A cart's steered drive unit hangs from this plate; 250 a year, indoors. Origin is the steering axis, y forward. The plate lies under two rails, with M8 screws from above at x = ±161, y = −100, −15 and 70. A hub below, with a 51.6 spigot, is fixed by eight M5 screws on a 65 circle, the first at 22.5°. The steering motor comes down from above at 225°, radius 120, with a 44 mm pinion on its shaft; its mount needs M5 threads at ±47, ±22 from there. A potentiometer with a 40 mm gear does the same at 315°, radius 118, with M5 threads at 0, ±30. A cable bracket needs M5 threads at x = 114 and 134, y = −116. Two 10 m6 stop pins hang at radius 80, at 12° and 168°, and take 500 N. The wheel brings 1,825 N upward. Keep within 440 mm width.

Take the plate as a beam between the screw rows, 322 mm apart: 1,825 × 322 / 4 = 147 N m. Across the centre hole 168 mm of width is left, so 8 mm S235 sees 147,000 / (168 × 8² / 6) = 82 MPa. A 5 mm plate would see 210 MPa, with nothing left for bumps. The 8 mm also gives the M8 screws a full thread without nuts.

The outline is 360 × 220 mm with 12 mm corners. It is laser-cut, and the threads and pin holes are then made in a jig, because the gear mesh and the end stops depend on them.

The centre hole is 52 mm for the spigot. Holes of 50 and 44 mm let pinion and potentiometer gear pass down with their units already built. The stop-pin holes are reamed to 9.98 mm, since the pins hang in through holes and only the press fit keeps them there.

The model, in build123d:

```python
"""Drive plate."""

import math
from build123d import *

PLATE_T = 8
CLEAR = {3: 3.4, 4: 4.5, 5: 5.5, 6: 6.6, 8: 9, 10: 11, 12: 12.5}
STEER_MODULE = 2
TURNTABLE_TEETH = 100
PINION_TEETH = 20
POT_TEETH = 18
RING_PCD = (65, 105)
DRIVE_PLATE_W = 360
DRIVE_PLATE_Y = (-130, 90)
DRIVE_PLATE_BORE = 52
DRIVE_PLATE_SCREWS = [(x, y) for x in (-161, 161) for y in (-100, -15, 70)]
PINION_ANGLE = 225
POT_ANGLE = 315
STOP_R = 80
STOP_ANGLE = 12
STOP_PIN_HOLE = 9.98  # the pins hang in through holes, so these are reamed undersize for a press fit
MOTOR_PLATE_SLOTS = [(x, y) for x in (-47, 47) for y in (-22, 22)]
POT_PLATE_SLOTS = [(0, -30), (0, 30)]
LOOP_X = 124
LOOP_SCREWS = [(LOOP_X + x, -116) for x in (-10, 10)]


def polar(radius, angle, centre=(0, 0)):
    return centre[0] + radius * math.cos(math.radians(angle)), centre[1] + radius * math.sin(math.radians(angle))


def circle_of(diameter, count, start=0, centre=(0, 0)):
    return [polar(diameter / 2, start + 360 * k / count, centre) for k in range(count)]


def shifted(spots, by):
    return [(x + by[0], y + by[1]) for x, y in spots]


def centres(module, *teeth):
    return module * sum(teeth) / 2


PINION_AT = polar(centres(STEER_MODULE, TURNTABLE_TEETH, PINION_TEETH), PINION_ANGLE)
POT_AT = polar(centres(STEER_MODULE, TURNTABLE_TEETH, POT_TEETH), POT_ANGLE)
STOPS = [polar(STOP_R, angle) for angle in (STOP_ANGLE, 180 - STOP_ANGLE)]
INNER_RING_SCREWS, OUTER_RING_SCREWS = (circle_of(pcd, 8, 22.5) for pcd in RING_PCD)


def level(z):
    """Sketch plane x, y at a height; it looks up."""
    return Plane.XY.offset(z)


def outline(corners, radius=0):
    """A polygon with rounded corners; a third number is that corner's own radius."""
    with BuildSketch() as sketch:
        with BuildLine():
            Polyline([c[:2] for c in corners], close=True)
        make_face()
        radii = [c[2] if len(c) > 2 else radius for c in corners]
        for r in sorted(set(radii) - {0}):
            spots = [Vector(c[:2]) for c, own in zip(corners, radii) if own == r]
            fillet([v for v in sketch.vertices() if any((Vector(v) - s).length < 1e-4 for s in spots)], r)
    return sketch.sketch


def rect(u0, u1, v0, v1, radius=0):
    return outline([(u0, v0), (u1, v0), (u1, v1), (u0, v1)], radius)


def discs(spots, diameter):
    with BuildSketch() as sketch:
        with Locations(*spots):
            Circle(diameter / 2)
    return sketch.sketch


def pad(plane, shape, height, mode=Mode.ADD):
    """Extrudes a shape from a plane, along the way it looks."""
    with BuildSketch(plane) as sketch:
        add(shape)
    extrude(sketch.sketch, amount=height, dir=plane.z_dir, mode=mode)


def cut(plane, shape, depth):
    """Cuts a shape in behind a plane."""
    pad(plane, shape, -depth, Mode.SUBTRACT)


def holes(plane, spots, diameter, depth):
    cut(plane, discs(spots, diameter), depth)


DRIVE_PLATE_TAPS = {8: DRIVE_PLATE_SCREWS, 5: shifted(MOTOR_PLATE_SLOTS, PINION_AT) + shifted(POT_PLATE_SLOTS, POT_AT) + LOOP_SCREWS}

top = level(PLATE_T)
with BuildPart() as part:
    pad(level(0), rect(-DRIVE_PLATE_W / 2, DRIVE_PLATE_W / 2, *DRIVE_PLATE_Y, 12), PLATE_T)
    holes(top, [(0, 0)], DRIVE_PLATE_BORE, PLATE_T)
    holes(top, [PINION_AT], 50, PLATE_T)
    holes(top, [POT_AT], 44, PLATE_T)
    holes(top, STOPS, STOP_PIN_HOLE, PLATE_T)
    holes(top, INNER_RING_SCREWS, CLEAR[5], PLATE_T)
    for size, spots in DRIVE_PLATE_TAPS.items():
        holes(top, spots, size, PLATE_T)

result = part.part
```
